The head of a pipe stand is fixed on top of a screw. This part carries the screw and raises or lowers it when turned by hand.

Datum: the flat, greased steel seat on which the part rests, centred on the screw.
- Screw: 1-3/8-4 Acme, 34.9 mm over the crests, 6.35 mm lead.
- Seat: 60 mm outside, with a 37.6 mm mouth.
- Two 19 mm round steel bars, opposite each other, are fixed on for good as handles.
- The head's two side plates, 42 mm apart, come down on the part's top and must stop there.
- Standing load 11.1 kN. It is turned only with the head empty, under 200 N.
- Grit and weld spatter are about.
- One per stand, 1,000 a year.

The handles will be welded on, so the steel must weld: I use S355 round bar, turned and threaded. The face that rests on the seat is cut in the same chucking as the thread, so the two are square.

A 50.8 mm diameter overlaps both side plates, so they land on the nut. At 38 mm tall, with both thread mouths chamfered out to 36 mm, almost five turns carry load. That is 11,100 / 1,515 = 7 MPa on the flanks. The thread is cut with clearance, 35.5 mm at the root and 28.6 mm at the bore, so it runs freely with some grit in the grease. It is chased after welding.

Each handle sits in a flat-bottomed seat 19.5 mm in diameter, milled at half height. The floor is 23 mm from the axis, which leaves over 5 mm of wall outside the thread and still locates the bar for welding.

CAD program (CadQuery, mm):

```python
"""Adjusting nut."""

from math import radians, tan
import cadquery as cq

INCH = 25.4
LEAD = INCH / 4
FLANK = 14.5
GROOVE_DEPTH = 3.4
NUT_D, NUT_H, NUT_CHAMFER = 2 * INCH, 38, 0.5
NUT_BORE, NUT_MAJOR, NUT_TIP, NUT_MOUTH = 28.6, 35.5, 2.3, 36  # the mouths are chamfered to beyond the thread's root
SEAT_D, SEAT_AT = 19.5, 23  # seats of the rods in the nut


def acme_groove(root, tip, way):
    """One turn of a thread's groove, from its root radius outward (way 1) or inward (way -1)."""
    deep = GROOVE_DEPTH + 0.5
    mouth = tip / 2 + deep * tan(radians(FLANK))
    return (
        cq.Workplane("XZ")
        .polyline([(root, -tip / 2), (root + way * deep, -mouth), (root + way * deep, mouth), (root, tip / 2)])
        .close()
        .sweep(cq.Wire.makeHelix(LEAD, LEAD, root), isFrenet=True)
    )


groove = acme_groove(NUT_MAJOR / 2, NUT_TIP, -1).val()
grooves = (
    cq.Workplane("XY")
    .pushPoints([(0, 0, turn * LEAD) for turn in range(-1, round(NUT_H / LEAD) + 1)])
    .eachpoint(lambda loc: groove.moved(loc))
)

# the profile starts on +y, which keeps the seams clear of the grooves' ends
mouth_chamfer = (NUT_MOUTH - NUT_BORE) / 2
nut = (
    cq.Workplane("YZ")
    .polyline([
        (NUT_MOUTH / 2, 0),
        (NUT_D / 2 - NUT_CHAMFER, 0),
        (NUT_D / 2, NUT_CHAMFER),
        (NUT_D / 2, NUT_H - NUT_CHAMFER),
        (NUT_D / 2 - NUT_CHAMFER, NUT_H),
        (NUT_MOUTH / 2, NUT_H),
        (NUT_BORE / 2, NUT_H - mouth_chamfer),
        (NUT_BORE / 2, mouth_chamfer),
    ])
    .close()
    .revolve(360, (0, 0, 0), (0, 1, 0))
    .cut(grooves)
)

seat = cq.Workplane("YZ", origin=(SEAT_AT, 0, NUT_H / 2)).circle(SEAT_D / 2).extrude(SEAT_D)
nut = nut.cut(seat).cut(seat.rotate((0, 0, 0), (0, 0, 1), 180))

result = nut
```
